Each end of a 5 x 5 mm piezo stack needs a cap, bonded to the ceramic, that passes the thrust into a steel seat without bending the stack. The seat is a 118° cone, 3.6 mm across at its mouth and in line with the stack; thrust is 272 N at rest and up to 600 N in fast moves, over billions of cycles in dry clean air. With two in each stage, 400 are needed a year.

A dome in a cone finds its own centre and can tilt, so an error of angle between seat and stack doesn't become bending in the ceramic. The dome's radius is 3 mm. It touches a 118° cone on a circle of 2 x 3 x cos 59° = 3.1 mm, safely inside the 3.6 mm mouth; above 3.5 mm radius it would ride on the edge.

At 600 N that line contact sees roughly 0.9 GPa, which calls for hardened 440C. The cap is turned with stock on dome and flat, hardened, and then ground on both. The flat is 5 mm across, the stack's own width, and the cap is 2.5 mm high at the crown, which leaves a cylindrical rim of about 1.2 mm to hold it by.

CAD program (CadQuery, mm):

```python
"""End cap."""

from math import asin, cos, sin, sqrt
import cadquery as cq

CAP_D = 5
CAP_H = 2.5
DOME_R = 3

# The dome keeps bending out of the ceramic
rim = (CAP_D / 2, CAP_H - DOME_R + sqrt(DOME_R**2 - CAP_D**2 / 4))
half_angle = asin(CAP_D / 2 / DOME_R) / 2
dome_mid = (DOME_R * sin(half_angle), CAP_H - DOME_R + DOME_R * cos(half_angle))

cap = (
    cq.Workplane("XZ")
    .moveTo(0, 0)
    .lineTo(CAP_D / 2, 0)
    .lineTo(*rim)
    .threePointArc(dome_mid, (0, CAP_H))
    .close()
    .revolve(360, (0, 0, 0), (0, 1, 0))
)

result = cap
```
